- Stops a plain pivot pin from sliding out endways. One sits on each end of two different pins.
- Pins: 16 mm and 20 mm, stainless, each with an M8 thread in the end.
- Datum: pin axis and pin end face.
- The 20 mm pin ends flush with the aluminium block round it. It is reached only through a 28 mm hole in a wall outside.
- The 16 mm pin ends 0.3 mm proud of a stainless finger that turns on it. A link 8 mm thick moves beside that end, and comes within 18 mm of the axis.
- Only light side thrust.
- Sea water, no grease; removed with hand tools.
- 40 a year.

A plain disc under a screw is enough for light thrust, and one size can serve both pins. The 28 mm access hole sets the limit: at 26 mm the disc passes with 1 mm all round, and it also stays 5 mm clear of the moving link. It overlaps the 20 mm pin by 3 mm and the 16 mm pin by 5 mm.

Thickness is 2.5 mm, which leaves room for a low screw head within the link's 8 mm. The hole is 8.5 mm for an M8 screw.

The disc may rub on a turning stainless finger without grease. Stainless on stainless would gall, so it is phosphor bronze, which also stands sea water. It is turned from bar in one chucking, with its outer edges chamfered 0.5 mm.

The part in FreeCAD (millimetres):

```python
"""Small keeper."""

import FreeCAD as App
import Part
from FreeCAD import Vector

LEAD_IN = 0.5
SMALL_KEEPER_D = 26
SMALL_KEEPER_T = 2.5

d = SMALL_KEEPER_D
bore = 8.5
thickness = SMALL_KEEPER_T

part = Part.makeCylinder(d / 2, thickness)
rims = [e for e in part.Edges if isinstance(e.Curve, Part.Circle)]
part = part.makeChamfer(LEAD_IN, rims)
part = part.cut(Part.makeCylinder(bore / 2, thickness + 2, Vector(0, 0, -1)))

result = part
Part.show(result)
```
